- Closes the spring side of a cryopump's relief valve, guides the poppet and lets the gas through.
- Datum: the flat seat on the valve body that the cap rests on. Up is outward.
- Body: M28 x 1.5 thread, 9 mm deep from the seat.
- Poppet: 4.9 mm stem, reaching 17.5 mm above the seat when shut. Its 8 mm shoulder then lies 1.5 mm below the seat and must be stopped after 3 mm of lift.
- Spring: 10 mm outside, on the poppet's back 14.5 mm below the seat. It must be 16 mm long when shut, to give 3.2 N.
- The valve's throat has 95 mm²; the cap must pass at least as much.
- Room: a ring of 40 mm bore surrounds it, and from 16 mm up a 24 mm bore.
- The cap comes off to wipe the seal. 1,200 a year.

One face does two jobs. The floor of the 22 mm pocket lies 1.5 mm above the seat, so the spring is 16 mm long when shut and the poppet's shoulder meets the same floor after 3 mm.

The stem runs in a 5 mm hole with 0.1 mm of play. Through the 5 mm thick end alone it could lean 0.1 / 5, or 1.1 degrees, and the O-ring would land crooked. A boss 9 mm across and 11 mm high makes the guide 16 mm long and cuts that to 0.4 degrees.

Six 5 mm vents on a 16 mm circle give 118 mm², more than the throat's 95. They start 5.5 mm from the axis, just outside the spring, and clear the boss by 1 mm.

The thread is only 5 mm long, since it holds little more than the spring. The 34 mm head leaves 3 mm to the ring round it.

The cap is turned from 304L bar, and the vents are drilled in a jig.

CAD program (build123d, mm):

```python
"""Relief cap."""

from collections import namedtuple
from math import cos, radians, sin
from build123d import *

Round = namedtuple("Round", "start outside inside", defaults=[()])  # steps up z: (diameter, length) or (diameter, length, end diameter)
Holes = namedtuple("Holes", "kind d depth places along", defaults=[(0, 0, -1)])  # kind: drill, flat, ream, bore or tap
ON_FLOOR = (Align.CENTER, Align.CENTER, Align.MIN)
PIPE_8, PIPE_4, PIPE_38 = 9.73, 13.16, 16.66  # R1/8, R1/4 and R3/8 pipe threads, which taper and seal on PTFE tape: drawn parallel
PITCH = {3: 0.5, 4: 0.7, 5: 0.8, 6: 1, 8: 1.25, 20: 1.5, PIPE_8: 0.907, PIPE_4: 1.337, PIPE_38: 1.337}


def polar(r, angle, z=0):
    return (r * cos(radians(angle)), r * sin(radians(angle)), z)


def circle_of(d, count, z=0, start=0):
    return [polar(d / 2, start + 360 * k / count, z) for k in range(count)]


RELIEF_CAP = Round(-8, [(26, 1, 28), (28, 4), (25.8, 3), (34, 6.5), (9, 11)], [(22, 9.5), (5, 16)])  # with the long guide for the stem
RELIEF_VENTS = [Holes("drill", 5, 5, circle_of(16, 6, 6.5))]


def outline(start, steps):
    """Corners (diameter, z) of a row of steps."""
    points = []
    for d, length, *taper in steps:
        points += [p for p in ((d, start), (taper[0] if taper else d, start + length)) if p not in points[-1:]]
        start += length
    return points


def revolved(points):
    with BuildPart() as body:
        with BuildSketch(Plane.XZ):
            Polygon(*points, align=None)
        revolve(axis=Axis.Z)
    return body.part


def turned(shape):
    outside = [(d / 2, z) for d, z in outline(shape.start, shape.outside)]
    inside = [(d / 2, z) for d, z in outline(shape.start, shape.inside)] or [(0, shape.start), (0, outside[-1][1])]
    return revolved(outside + inside[::-1])


def drill(table):
    """Cuts a table of holes in the part being built; a tap drill runs three pitches past its thread."""
    for row in table:
        with Locations(*[Plane(p, z_dir=row.along).location for p in row.places]):
            Cylinder(row.d / 2, row.depth, align=ON_FLOOR, mode=Mode.SUBTRACT)
            if row.kind == "tap":
                Cylinder(round(row.d - PITCH[row.d], 1) / 2, row.depth + 3 * PITCH[row.d], align=ON_FLOOR, mode=Mode.SUBTRACT)


body = turned(RELIEF_CAP)
table = RELIEF_VENTS

with BuildPart() as piece:
    add(body)
    drill(table)

result = piece.part
```
